A folding hand lever works a switch whose drive stub is sunk in a pocket in the cabinet's side wall. This part joins stub and lever. Distances count outward along the stub's axis from the wall's outer face.

- Stub: hexagon, 19 mm across flats, 34 mm long, ending at −37 mm.
- Lever: a flat tongue 12.7 mm thick and 22.2 mm wide, on a 6 mm rivet. It runs 10 mm past the rivet, and swings from in line to square on either side.
- The lever's grip is 28.6 mm round; a gloved hand needs at least 30 mm between it and the wall.
- Torque: 80 N m.
- It is pushed on and pulled off by hand, and stored in the pocket in a bought clip for round tools.
- Outdoor use, occasional; 3,000 a year.

The hand room sets the length. With 24 mm of hexagon engaged, this part starts at −61 mm. The rivet sits 108 mm along it, so the grip's axis stands 47 mm off the wall and leaves 33 mm for the fingers. Another 12 mm behind the rivet makes it 120 mm long.

I turn it from S355 bar, 31.75 mm round, which also suits a tool clip. The hexagon is broached to 19.3 mm, so it slides on easily. The 19.5 mm pilot hole runs 6 mm deeper, for the broach's chips. Over the hexagon's corners 4.7 mm of wall remains; as a plain ring that sees about 17 MPa at 80 N m. The fork is more heavily loaded, because the tongue pries its cheeks apart, and has to be tested.

The other end is milled to a fork with a slot 12.9 mm wide and 28 mm deep. From the rivet to the slot's floor is 16 mm, and the tongue's corner swings at 15, so it turns freely both ways. Zinc plating is enough for a tool kept under a cover.

The model, in build123d:

```python
"""Handle socket. Long enough to bring the grip out of the pocket, with room for the hand beside the wall.
z = 0 is the hexagon's mouth, 61 mm inside the wall's outer face, and z runs outward"""

import math
from build123d import *

SOCKET_L, SOCKET_HEX, SOCKET_HEX_L, FORK_W, FORK_L = 120, 19.3, 24, 12.9, 28
RIVET_AT = SOCKET_L - 12
RIVET_HOLE = 6.2
HUB_D = 31.75


def polar(radius, angle, about=(0, 0)):
    return about[0] + radius * math.cos(math.radians(angle)), about[1] + radius * math.sin(math.radians(angle))


def hole_circle(d, count, start=0):
    return [polar(d / 2, start + k * 360 / count) for k in range(count)]


def outline(points):
    """A closed sketch through (u, v) or (u, v, corner radius)."""
    corners = []
    for k, p in enumerate(points):
        here, radius = Vector(*p[:2]), p[2] if len(p) > 2 else 0
        a, b = ((Vector(*q[:2]) - here).normalized() for q in (points[k - 1], points[(k + 1) % len(points)]))
        half = math.radians(a.get_angle(b)) / 2
        run = radius / math.tan(half)
        corners.append((here + a * run, here + (a + b).normalized() * (radius / math.sin(half) - radius), here + b * run) if radius else (here,))
    edges = []
    for this, following in zip(corners, corners[1:] + corners[:1]):
        if len(this) == 3:
            edges.append(Edge.make_three_point_arc(*this))
        if (following[0] - this[-1]).length > 1e-6:
            edges.append(Edge.make_line(this[-1], following[0]))
    return Face(Wire(edges))


def rect(u0, v0, u1, v1, radius=0):
    return outline([(u0, v0, radius), (u1, v0, radius), (u1, v1, radius), (u0, v1, radius)])


def centred(wide, high, radius=0, at=(0, 0)):
    return rect(at[0] - wide / 2, at[1] - high / 2, at[0] + wide / 2, at[1] + high / 2, radius)


def discs(d, *centres):
    return [Face(Wire.make_circle(d / 2, Plane(origin=(*c, 0)))) for c in centres or [(0, 0)]]


def regular(sides, across_corners, start=0):
    return outline(hole_circle(across_corners, sides, start))


def hexagon(across_flats):
    return regular(6, across_flats / math.cos(math.pi / 6))


CUT = Mode.SUBTRACT


def extruded(plane, way, sketch, start, end, mode):
    faces = [Pos(Vector(way) * start) * plane.location * face for face in (sketch if isinstance(sketch, list) else [sketch])]
    extrude(faces, amount=end - start, dir=way, mode=mode)


def along_x(sketch, start, end, mode=Mode.ADD):
    """Extrudes a sketch drawn in (y, z)."""
    extruded(Plane.YZ, (1, 0, 0), sketch, start, end, mode)


def along_z(sketch, start, end, mode=Mode.ADD):
    """Extrudes a sketch drawn in (x, y)."""
    extruded(Plane.XY, (0, 0, 1), sketch, start, end, mode)


def turned(points, mode=Mode.ADD):
    """Revolves a profile drawn in (radius, z)."""
    revolve(Plane.XZ.location * outline(points), Axis.Z, mode=mode)


def stepped(start, *steps, bore=0):
    """The profile of a round piece: from start, each step is (diameter, the z at which it ends)."""
    points, z = [(bore / 2, start)], start
    for d, end in steps:
        points += [(d / 2, z), (d / 2, end)]
        z = end
    return points + [(bore / 2, z)]


def chamfered(points, size=0.5):
    """The profile with its outer corners broken, but for those on the axis and at grooves and small steps."""
    out = []
    for k, p in enumerate(points):
        a, b = (Vector(*q) - Vector(*p) for q in (points[k - 1], points[(k + 1) % len(points)]))
        outer = p[0] > 0 and a.cross(b).Z < 0 and min(a.length, b.length) > 2.2 * size
        out += [tuple(Vector(*p) + side.normalized() * size)[:2] for side in (a, b)] if outer else [p]
    return out


def shaft(start, *steps, bore=0):
    turned(chamfered(stepped(start, *steps, bore=bore)))


def drilled(d, mouth, depth, *centres):
    """Blind holes along z with the drill's point; a negative depth goes down."""
    tip = mouth + depth + math.copysign(d / 2 / math.tan(math.radians(59)), depth)
    for x, y in centres or [(0, 0)]:
        revolve(Pos(x, y) * Plane.XZ.location * outline([(0, mouth), (d / 2, mouth), (d / 2, mouth + depth), (0, tip)]), Axis((x, y, 0), (0, 0, 1)), mode=CUT)


with BuildPart() as socket:
    shaft(0, (HUB_D, SOCKET_L))
    drilled(19.5, 0, SOCKET_HEX_L + 6)
    along_z(hexagon(SOCKET_HEX), 0, SOCKET_HEX_L, CUT)  # fits the 19 mm stub
    along_z(centred(FORK_W, 2 * HUB_D), SOCKET_L - FORK_L, SOCKET_L, CUT)
    along_x(discs(RIVET_HOLE, (0, RIVET_AT)), -HUB_D, HUB_D, CUT)

result = socket.part
```
